An elbow link joins a robot's right upper arm to its forearm and houses two servos. This is the half toward the body. Datum: the elbow axis (z, outward), x along the forearm, y to the front.
- Outer half: meets at z 0; 2.2 mm screws come from it at x, y = (-17, -5), (16.5, 15.5), (20, -45), (47, -47), and beside the roll bearing at (62.5, 12.2) and (62.5, -48.2).
- Upper arm: its inner cheek lies at z -24.5 and carries the elbow servo's 20 mm horn. The link turns 110° against it.
- Elbow servo: 45.2 x 24.7 x 35 mm, shaft on the elbow axis, tail to the back, reaching past z 0.
- Forearm roll servo: same size, shaft along x at y -18, horn face at x 58, tail to the front.
- Roll bearing: 40 x 52 x 7 at x 59 to 66. The forearm begins at x 56.5 and turns round it with a 70 mm bore, which from x 66.2 on narrows to 55 mm at its end at x 68.5.
- Leads pass between the servos and need a hold.
- Load: 4.9 N m from either servo at stall. Both run hot.
- 20 a year.

Two hot servos share this small shell, so it is PETG. It prints with the joint face on the bed, and both pockets open upward for the fitter.

The servos are held in different ways because they lie crosswise. The roll servo is gripped on its sides. The elbow servo is gripped on its end faces, with its front on a ledge at z -18.5. Each gets its torque into the shell through a pocket shaped to the case.

Round the elbow axis the shell is a solid drum 47 mm across that ends at z -24, 0.5 mm short of the upper arm's cheek. Toward the forearm the wall thins to 2.5 mm, and to 1.8 mm at the corners of the roll servo's tail. Under the elbow servo's gear cover a flat pad carries the drum's end face on at z -24, which leaves 2.8 mm. The curved outside alone would leave about 0.5 mm at the corner near x -8, y -35.

A neck 69 mm across holds the roll bearing in a groove, and the two screws beside it clamp the ring. All six screws cut their own thread in this half, so it needs no inserts.

A channel between the pockets takes the leads, and an arch on the rear wall ties them down before they enter the forearm.

CAD program (build123d, mm):

```python
"""Right elbow link inner. Drawn as the left link, with y to the back, and mirrored at the end, which turns y to the front."""

import math
from bisect import bisect_left
from functools import cache
from itertools import accumulate
from build123d import *

BOTH = (-1, 1)
ELBOW_AHEAD = 18  # of the middle of upper arm and forearm
PLAY = 0.2  # a side, in servo pockets
GAP = 0.5  # between prints that turn on each other
TIGHT = 0.05  # on the diameter, where pins, bearings and splines are pressed into prints
BOND = 0.15  # on the diameter, where a bearing is set with epoxy on an as-printed journal: it takes up the printer's scatter
LEAD_IN = 0.4
WALL = 2.5
SMALL = (2.2, 2.5, 1.7, 4.8)
SCREW_L = 9.5
SCREW_SEAT = 3  # plastic under a head
HINGE_BEARING = (15, 24, 5)  # 6802
ROLL_BEARING = (40, 52, 7)  # 6808
SERVO_NOSE, SERVO_TAIL, SERVO_W = 10.11, 35.11, 24.72
SERVO_TOP, SERVO_FRONT, SERVO_BACK, SERVO_BOTTOM = -3.5, -6, -35.5, -38.5
SERVO_CORNER = 3
HORN_D = 20
SENSOR_H = 8
SENSOR_SEAT = 1.5
SENSOR_SHAFT, SENSOR_FLAT, SENSOR_END = 6, 1.5, 14
SEAM_R = 38.5
ROLL_HORN = 2
ROLL_NECK = (69, 12)
NECK_CLAMP = 30.2  # a screw at each side of the bearing draws the halves of the neck shut on it
ELBOW_R, ELBOW_CHEEK = 24, (24.5, 31.5)
ELBOW_SEAM = 56
ELBOW_ROWS = [(-20, -6, 26, -17, 17, 3.5), (-15, -14, 39, -22, 22, 4.5), (0, -20, 48, -23.5, 23.5, 4.2), (20, -21, 54, -30, 30, 2.9),
              (40, -20.5, 56.5, -37, 37, 2.2),
              (ELBOW_SEAM, ELBOW_AHEAD - SEAM_R, ELBOW_AHEAD + SEAM_R, -SEAM_R, SEAM_R, 2)]
ELBOW_SCREWS = [(-17, 5), (16.5, -15.5), (20, 45), (47, 47)]
ELBOW_RIDGE, ELBOW_RIDGE_RISE = [(12, 14), (14, -2), (45, -2), (45, 30), (37, 39)], 1.4  # the raised shield below the outer cheek
SHIELD_SCREW = ((42, -6.5, 26.5), 38)  # seat and tilt of the screw at the shield's front corner
ELBOW_LEADS = (11.2, 20.5)  # the layer in which the leads cross the axis
ELBOW_BRIDGE_Z = (52, 59)
ELBOW_SENSOR_TURN = 255
SKETCH_ON = {"x": Plane.YZ, "y": Plane.XZ, "z": Plane.XY}
ALONG = {"x": (1, 0, 0), "y": (0, 1, 0), "z": (0, 0, 1)}


def cut(*tools):
    add(list(tools), mode=Mode.SUBTRACT)


def seat(at, z_dir, x_dir=None):
    """A place with its Z along z_dir."""
    return Location(Plane(at, x_dir=x_dir, z_dir=z_dir))


def level(axis, height):
    return Plane(Vector(ALONG[axis]) * height, SKETCH_ON[axis].x_dir, SKETCH_ON[axis].z_dir)


def block(x0, x1, y0, y1, z0, z1):
    return Solid.make_box(abs(x1 - x0), abs(y1 - y0), abs(z1 - z0), Plane((min(x0, x1), min(y0, y1), min(z0, z1))))


def rod(d, start, end):
    way = Vector(end) - Vector(start)
    return Solid.make_cylinder(d / 2, way.length, Plane(start, z_dir=way))


def disc(axis, d, a, b, at=(0, 0)):
    """A cylinder along an axis from a to b; at holds the other two coordinates."""
    start = level(axis, a).from_local_coords(tuple(at))
    return rod(d, start, start + Vector(ALONG[axis]) * (b - a))


def prism(axis, outline, a, b, radius=0):
    """An outline in the other two coordinates, with round corners, extruded from a to b."""
    with BuildPart() as part:
        with BuildSketch(level(axis, min(a, b))) as sketch:
            Polygon(*outline, align=None)
            if radius:
                fillet(sketch.vertices(), radius)
        extrude(amount=abs(b - a), dir=ALONG[axis])
    return part.part


def pad(axis, u0, u1, v0, v1, a, b, radius):
    return prism(axis, [(u0, v0), (u1, v0), (u1, v1), (u0, v1)], a, b, radius)


def lobe(axis, p, r, q, s, a, b):
    """Two circles, of radius r at p and s at q, with their tangents, extruded from a to b."""
    heading, opening = math.atan2(q[1] - p[1], q[0] - p[0]), math.acos((r - s) / math.dist(p, q))
    on = lambda c, radius, turn: (c[0] + radius * math.cos(heading + turn), c[1] + radius * math.sin(heading + turn))
    with BuildPart() as part:
        with BuildSketch(level(axis, min(a, b))):
            with BuildLine():
                ThreePointArc(on(p, r, opening), on(p, r, math.pi), on(p, r, -opening))
                Line(on(p, r, -opening), on(q, s, -opening))
                ThreePointArc(on(q, s, -opening), on(q, s, 0), on(q, s, opening))
                Line(on(q, s, opening), on(p, r, opening))
            make_face()
        extrude(amount=abs(b - a), dir=ALONG[axis])
    return part.part


def turned(axis, profile):
    """A profile of (radius, place along the axis), revolved."""
    plane = {"x": Plane.YX, "y": Plane.XY, "z": Plane.XZ}[axis].rotated(tuple(40 * v for v in ALONG[axis]))
    with BuildPart() as part:
        with BuildSketch(plane):
            Polygon(*profile, align=None)
        revolve(axis=Axis((0, 0, 0), ALONG[axis]))
    return part.part


def polar(radius, degrees):
    return radius * math.cos(math.radians(degrees)), radius * math.sin(math.radians(degrees))


def mirrored_outline(half):
    return half + [(u, -v) for u, v in reversed(half)]


def between(rows, x):
    """The row at x, on curves that pass through the given rows and never overshoot them."""
    rates = [[(v - u) / (b[0] - a[0]) for u, v in zip(a, b)] for a, b in zip(rows, rows[1:])]
    slopes = [rates[0], *([2 * p * q / (p + q) if p * q > 0 else 0 for p, q in zip(a, b)] for a, b in zip(rates, rates[1:])), rates[-1]]
    k = max([0] + [i for i in range(len(rows) - 1) if rows[i][0] <= x])
    h = rows[k + 1][0] - rows[k][0]
    t = (x - rows[k][0]) / h
    return [(1 + 2 * t) * (1 - t) ** 2 * a + t * (1 - t) ** 2 * h * p + t * t * (3 - 2 * t) * b + t * t * (t - 1) * h * q
            for a, b, p, q in zip(rows[k], rows[k + 1], slopes[k], slopes[k + 1])]


def section(axis, place, u0, u1, v0, v1, fullness, relief):
    points, count = [], 56 if relief else 24
    for k in range(count):
        c, s = polar(1, 225 + 360 * k / count)
        reach = (abs(c) ** fullness + abs(s) ** fullness) ** (-1 / fullness)
        points.append(level(axis, place).from_local_coords(((u0 + u1 + (u1 - u0) * reach * c) / 2, (v0 + v1 + (v1 - v0) * reach * s) / 2)))
    return Wire([Edge.make_spline([relief(p) for p in points] if relief else points, periodic=True, parameters=list(range(count + 1)))])


def skin(rows, wall=0, axis="x", ends=(-1, 1), relief=None):
    """A smooth solid lofted through rows; with a wall, the room inside it, whose two ends are moved by ends."""
    if wall:
        near = [(rows[max(k - 1, 0)], rows[min(k + 1, len(rows) - 1)]) for k in range(len(rows))]
        rows = [[r[0], *(r[i] + (wall if i % 2 else -wall) * math.hypot(1, (b[i] - a[i]) / (b[0] - a[0])) for i in range(1, 5)), r[5]]
                for r, (a, b) in zip(rows, near)]
        rows[0][0] += ends[0]
        rows[-1][0] += ends[1]
    fine = [between(rows, rows[0][0] + (rows[-1][0] - rows[0][0]) * k / 1000) for k in range(1001)]
    run = [0, *accumulate(math.hypot(b[0] - a[0], sum(abs(v - u) for u, v in zip(a[1:5], b[1:5])) / 4) for a, b in zip(fine, fine[1:]))]
    count = min(max(round(run[-1] / 7), 8), 18)  # sections at even steps along the surface
    return Solid.make_loft([section(axis, *fine[min(bisect_left(run, run[-1] * k / count), 1000)], relief) for k in range(count + 1)])


def half(whole, axis, side):
    """What lies on one side of the middle plane."""
    with BuildPart() as part:
        add(whole)
        cut(pad(axis, -500, 500, -500, 500, 0, -side * 500, 0))
    return part.part


def screw_hole(place, size, grip=SCREW_SEAT, length=SCREW_L, above=60):
    """For a thread-forming screw whose head bears at place: room for the driver, clearance through the grip, then the pilot."""
    _, clear, pilot, head = (d / 2 for d in size)
    steps = [(0, above), (head, above), (head, 0), (clear, 0), (clear, -grip - 0.1), (pilot, -grip - 0.6), (pilot, -length - 1),
             (0, -length - 1)]
    return place * turned("z", steps)


def stub(place, d, length):
    """A spigot standing on place, with a lead-in."""
    r = d / 2
    return place * turned("z", [(0, -0.5), (r, -0.5), (r, length - LEAD_IN), (r - LEAD_IN, length), (0, length)])


def servo_room(place, extra=0, side_play=0, z=(SERVO_BACK - PLAY, SERVO_TOP + PLAY)):
    """The pocket of a medium servo; with extra, the block round it."""
    x, y = PLAY + extra, SERVO_W / 2 + side_play + extra
    return place * pad("z", -SERVO_NOSE - x, SERVO_TAIL + x, -y, y, z[0] - extra, z[1] + extra, SERVO_CORNER - 0.5 + extra)


def servo_cradle(place):
    """A block round a roll servo, whose tail spreads into the shell."""
    return [servo_room(place, 2), place * prism("z", mirrored_outline([(22, SERVO_W / 2), (60, 36)]), SERVO_BACK - PLAY - 2, SERVO_TOP)]


def web(axis, at, d, toward):
    """A screw boss that runs out into the wall."""
    u, v, _ = Vector(at) + Vector(toward).normalized() * 30
    return lobe(axis, at, d / 2, (u, v), d / 2, -60, 60)


def servo_pocket(place, side_play=0, end_play=PLAY):
    """The pocket of a servo, stepped to the case, for two halves that close on its sides or on its faces."""
    return [servo_room(place, side_play=side_play, z=(SERVO_BACK - end_play, SERVO_FRONT + end_play)),
            place * block(-7.8, SERVO_TAIL - 0.5, -7.8, 7.8, SERVO_BACK, SERVO_TOP + PLAY),
            place * block(-4, SERVO_TAIL - 3.6, -9.3, 9.3, SERVO_BOTTOM - PLAY, SERVO_FRONT - 1)]


def tie_bridge(place, height):
    """An arch that stands on a wall, under the leads that are tied to it at place."""
    return place * (block(-3, 3, -3, 3, -height, -1.6) - block(-1.7, 1.7, -4, 4, -5.6, -3.6))


def d_shaft(a, b, less=0):
    return disc("z", SENSOR_SHAFT - less, a, b) - block(SENSOR_FLAT - less / 2, 5, -5, 5, a - 1, b + 1)


NECK_CLAMP_SEATS = [seat((s * NECK_CLAMP, -SCREW_SEAT, 1 + ROLL_BEARING[2] / 2), (0, -1, 0)) for s in BOTH]


def neck_profile(gap=0):
    r, length = ROLL_NECK[0] / 2 + gap, ROLL_NECK[1] + gap
    return [(0, -1), (r, -1), (r, length - 2.3), (r - 7.5, length), (0, length)]


def roll_neck(place):
    """Reaches into the next link, and holds the outer ring of the roll bearing."""
    return place * Pos(0, 0, -ROLL_HORN) * turned("z", neck_profile())


def roll_features(place):
    """Servo pocket, bearing groove, and the leads' way past the servo's nose."""
    r, width = ROLL_BEARING[1] / 2, ROLL_BEARING[2]
    groove = turned("z", [(0, SERVO_TOP), (r - 5, SERVO_TOP), (r - 2, -0.5), (r - 2, 1), (r, 1), (r, 1 + width),
                          (r - 2, 1 + width), (r - 2, 12), (0, 12)])
    return [*servo_pocket(place), place * groove, place * block(-17.5, -SERVO_NOSE, -5.5, 5.5, -44, 0),
            *[screw_hole(place * clamp, SMALL) for clamp in NECK_CLAMP_SEATS]]


ELBOW_SERVO = seat((0, 0, -ELBOW_CHEEK[0]), (0, 0, -1), (0, 1, 0))
FOREARM_ROLL_SERVO = seat((ELBOW_SEAM + ROLL_HORN, 0, 0), (1, 0, 0), (0, -1, 0))
ELBOW_TIE = seat((34, ELBOW_AHEAD + 15, -3), (0, -1, 0), (1, 0, 0))
ELBOW_AXLE_END = ELBOW_BRIDGE_Z[0] + SENSOR_SEAT - SENSOR_H - GAP
ELBOW_SENSOR = seat((0, 0, ELBOW_BRIDGE_Z[0] + SENSOR_SEAT), (0, 0, -1), (*polar(1, ELBOW_SENSOR_TURN), 0))


@cache
def elbow_link():
    roll = Pos(0, ELBOW_AHEAD, 0) * FOREARM_ROLL_SERVO
    tongue, (low, high) = ELBOW_CHEEK[0] - GAP, ELBOW_LEADS
    solid = [block(-30, 27, -40, 70, -60, 60), block(ELBOW_SEAM - 4, 70, -40, 70, -50, 50), *servo_cradle(roll),
             web("z", ELBOW_SCREWS[-1], 8, (0, 1)), Pos(SHIELD_SCREW[0]) * block(-3.5, 3.5, -15, 8, -15, 15)]
    shoulder = ELBOW_CHEEK[1] - HINGE_BEARING[2]
    with BuildPart() as part:
        add([skin(ELBOW_ROWS), skin(ELBOW_ROWS[2:], -ELBOW_RIDGE_RISE) & prism("z", ELBOW_RIDGE, 0, 50, 2)])
        cut(skin(ELBOW_ROWS[2:], WALL).cut(*solid))
        add([disc("z", 2 * ELBOW_R - 1, -tongue, tongue), roll_neck(roll)])
        # keeps 2.8 of plastic under the elbow servo's gear cover
        add(pad("z", -7.8 - WALL, 7.8 + WALL, 0, SERVO_TAIL - 0.5 + WALL, -tongue, -15, WALL))
        cut(*[disc("z", 2 * (ELBOW_R + GAP), s * tongue, s * 50) for s in BOTH])
        add([disc("z", 17.6, tongue, shoulder), stub(Pos(0, 0, shoulder), HINGE_BEARING[0] - BOND, ELBOW_AXLE_END - shoulder)])
        cut(*roll_features(roll), *servo_pocket(ELBOW_SERVO, PLAY, 0), ELBOW_SERVO * disc("z", HORN_D + 2, -7, 0))
        cut(block(-12, 20, -11.5, 31.5, low - PLAY, high), block(10, 22.3, -11.5, 35.5, -10.8, high - 1),
            prism("z", [(0, 9), (-30, 9), (-30, -30), (16, -30), (22.3, -11.5)], low + 1, high))
        cut(*[screw_hole(Pos(*p, SCREW_SEAT), SMALL) for p in ELBOW_SCREWS], ELBOW_SENSOR * d_shaft(0, SENSOR_END + GAP, TIGHT))
    return part.part


def make_elbow_link_inner():
    with BuildPart() as part:
        add([half(elbow_link(), "z", -1), tie_bridge(ELBOW_TIE, 21.5)])
    return part.part


piece = make_elbow_link_inner()

with BuildPart() as part:
    mirror(piece, about=Plane.XZ)

result = part.part
```
